A contactless sensor reads the angle of a pivot at the wrist end of an arm trainer. It needs a bridge that holds it over the magnet on the pivot. Datum: the pivot's axis, and z = 0 at the ends of two posts.

- Posts: 5 mm hexagons with M2.5 threads, 6 deep, 16 mm to each side of the axis.
- The magnet's face is at z = -2.5. The sensor's tip belongs at z = 0, on the axis.
- Sensor: 14 g, with an M10 nose 16 long below a body 22 across. A brass nut, 16 across flats and 8 high, locks it.
- Its height must be adjustable.
- It is in plain view and gets handled.
- Five a year.

The sensor must sit on the pivot's axis at a height that can be set. A flat plate across both posts does that. It is laser cut from 5052 sheet, then drilled and tapped in a jig, and anodised black because it is seen and touched.

The middle hole is threaded M10, so the nose screws in to its height and the brass nut locks it. The plate is 5 thick. With the 8 mm nut that makes 13 of the nose's 16 mm, which leaves 3 mm between nut and body. Not all of it is for setting: 2.5 mm down, the tip meets the magnet, so it must stop short of that. An M2.5 x 10 screw then enters its post by 5 of the 6 mm available.

The outline is a 20 mm disc, which leaves 5 mm of metal round the thread, drawn out to 4 mm radii round the post holes. The plate is 40 long. The nut's corners reach 9.2 from the axis, clear of the screw heads at 16.

CAD program (build123d, mm):

```python
"""Module plate."""

from math import acos, atan2, cos, degrees, hypot, radians, sin
from build123d import *

CLEAR = {2: 2.4, 2.5: 2.9, 3: 3.4, 4: 4.5, 5: 5.5, 6: 6.6, 8: 9}
SENSOR_POSTS = 32
MODULE_PLATE_R = 10
MODULE_PLATE_T = 5
MODULE_THREAD = 10
DOWN = (0, 0, -1)
UNDER = (Align.CENTER, Align.CENTER, Align.MAX)
CUT = Mode.SUBTRACT


def polar(r, angle, centre=(0, 0)):
    return centre[0] + r * cos(radians(angle)), centre[1] + r * sin(radians(angle))


def level(points, z):
    return [(x, y, z) for x, y in points]


def band_round(circles, grow=0):
    """What a taut band encloses round circles (x, y, r), given anticlockwise; a negative radius lies outside the band."""
    rounds = [(x, y, r + grow) for x, y, r in circles]
    ways = [degrees(atan2(b[1] - a[1], b[0] - a[0]) - acos((a[2] - b[2]) / hypot(b[0] - a[0], b[1] - a[1]))) for a, b in zip(rounds, rounds[1:] + rounds[:1])]
    with BuildSketch() as shape:
        with BuildLine():
            for (x, y, r), after, come, go in zip(rounds, rounds[1:] + rounds[:1], ways[-1:] + ways, ways):
                turn = (go - come) % 360 - 360 * (r < 0)
                ThreePointArc(*[polar(r, come + turn * k / 2, (x, y)) for k in range(3)])
                Line(polar(r, go, (x, y)), polar(after[2], go, after))
        make_face()
    return shape.sketch


def seats(points, out):
    return [Plane(point, z_dir=out).location for point in points]


def drill(points, out, d, depth, sink=0):
    """Holes from points on a face that looks toward out; sink: the diameter of a 90 degree mouth."""
    with Locations(*seats(points, out)):
        Cylinder(d / 2, depth, align=UNDER, mode=CUT)
        if sink:
            Cone(d / 2, sink / 2, (sink - d) / 2, align=UNDER, mode=CUT)


ANGLE_HOLES = [(s * SENSOR_POSTS / 2, 0) for s in (-1, 1)]

with BuildPart() as part:
    extrude(band_round([(*ANGLE_HOLES[1], 4), (0, 0, MODULE_PLATE_R), (*ANGLE_HOLES[0], 4), (0, 0, MODULE_PLATE_R)]), MODULE_PLATE_T)
    drill(level(ANGLE_HOLES, 0), DOWN, CLEAR[2.5], MODULE_PLATE_T)
    drill([(0, 0, 0)], DOWN, MODULE_THREAD, MODULE_PLATE_T)

result = part.part
```
